- Softens the end of a handbrake lever's upward swing, so that it doesn't clank.
- It rides on a steel pin in the lever, on a 10 mm collar that is 13.1 mm long between the pin's 15.5 mm head and the brake rod's eye. The eye must stay free to turn.
- At the last ratchet tooth, a curved steel tab 5.5 mm wide, rounded 4.5 mm on the side toward the head, stands 7.5 mm from the pin's axis. The tab's far edge is 0.5 mm short of the head.
- The lever can go on for half a degree, 0.46 mm at the pin, before a steel stop takes the load.
- Nothing on the collar keeps it from sliding toward the eye; there is pivot grease nearby, and air from -30 to 80 °C.
- One per lever, 300,000 a year.

First contact should come close to the last tooth, so the outside diameter is 15 mm as moulded. Stretched onto the collar, the ring grows to about 15.4 mm and meets the tab about 0.2 mm before that tooth. This does no harm: the cushioning only starts a little sooner. The steel stop then limits the squeeze to about 0.65 mm, a quarter of the rubber's 2.7 mm wall, and the rubber never carries the hand's full load.

A plain ring is enough. The bore is 9.5 mm on a 10 mm collar, so a stretch of 5% grips the pin without glue. Rubber that stays stretched cracks in ozone, and grease is near, which points to chloroprene (CR): it bears both.

The ring is 10 mm long and sits against the pin's head. It covers the tab's whole width and leaves more than 3 mm to the rod's eye. The outer edges are rounded 0.6 mm. It is compression moulded round a core pin, and the shape has no undercut.

The part in FreeCAD (millimetres):

```python
"""Buffer."""

import FreeCAD as App
import Part
from FreeCAD import Vector

SIDE_Z = 15.5
COLLAR_D, BUFFER_D = 10, 15
BUFFER_Z, PIN_HEAD_Z = 6, SIDE_Z + 0.5

length = PIN_HEAD_Z - BUFFER_Z

body = Part.makeCylinder(BUFFER_D / 2, length)
rims = [e for e in body.Edges if isinstance(e.Curve, Part.Circle)]
body = body.makeFillet(0.6, rims)

bore = Part.makeCylinder((COLLAR_D - 0.5) / 2, length + 2, Vector(0, 0, -1))
buffer = body.cut(bore)

result = buffer
Part.show(result)
```
